Under the turning drum of a lamp's wall pivot goes a washer that gives steady friction and keeps the drum off the leads. From the pivot axis: the pin is 10.97 mm in diameter; the drum's flat face is 28 mm across and its rim 30; a spring presses it down with 400 N. The fixed brass ear below has a channel 7.8 mm wide that runs from 3.5 mm behind the axis to the wall plate at 20.5 mm. Up to 15.4 mm it is open at the top; from there it is a tunnel through the solid brass behind the drum, and rises 3.3 mm above the ear's face. Three leads lie in it and must never touch the drum's rim as it swings through 180 degrees. Drum and ears leave 0.6 mm of free height in all, and some must stay above the drum. The lamp is used indoors, and 2,000 washers are needed a year.

A plain ring would end near the drum's rim and could turn with it, leaving the leads exposed. This washer has a tongue 7.4 mm wide that lies over the channel and is keyed between its sides behind the drum, with 0.2 mm on each. The tongue reaches 18 mm from the axis, 3 past the rim.

The ring is 28.6 mm across, just over the drum's flat face, with an 11.2 mm hole around the pin. Pressure is low: 400 N over about 450 mm² is 0.9 MPa.

PET film 0.3 mm thick slides well on brass and leaves 0.3 mm free above the drum. A steel-rule die cuts it in one stroke, and the tongue's corners have a 0.5 mm radius to suit.

The model, in FreeCAD:

```python
"""Thrust washer."""

import math

import FreeCAD as App
import Part
from FreeCAD import Vector

THRUST_D, THRUST_BORE, THRUST_T = 28.6, 11.2, 0.3  # the washer under the drum also roofs the wire channel
TONGUE_W = 7.4
TONGUE_END = 18
TONGUE_CORNER = 0.5

# the tongue's sides leave the rim at this y
root_y = math.sqrt((THRUST_D / 2) ** 2 - (TONGUE_W / 2) ** 2)
right_root = Vector(TONGUE_W / 2, root_y, 0)
left_root = Vector(-TONGUE_W / 2, root_y, 0)

rim = Part.Arc(right_root, Vector(0, -THRUST_D / 2, 0), left_root).toShape()
tongue = Part.makePolygon([
    left_root,
    Vector(-TONGUE_W / 2, TONGUE_END, 0),
    Vector(TONGUE_W / 2, TONGUE_END, 0),
    right_root,
])
outline = Part.Wire([rim] + tongue.Edges)

washer = Part.Face(outline).extrude(Vector(0, 0, THRUST_T))

# both corners of the tongue's end and both of its roots
corners = [e for e in washer.Edges if e.BoundBox.ZLength > THRUST_T / 2]
washer = washer.makeFillet(TONGUE_CORNER, corners)
washer = washer.cut(Part.makeCylinder(THRUST_BORE / 2, THRUST_T))

result = washer
Part.show(result)
```
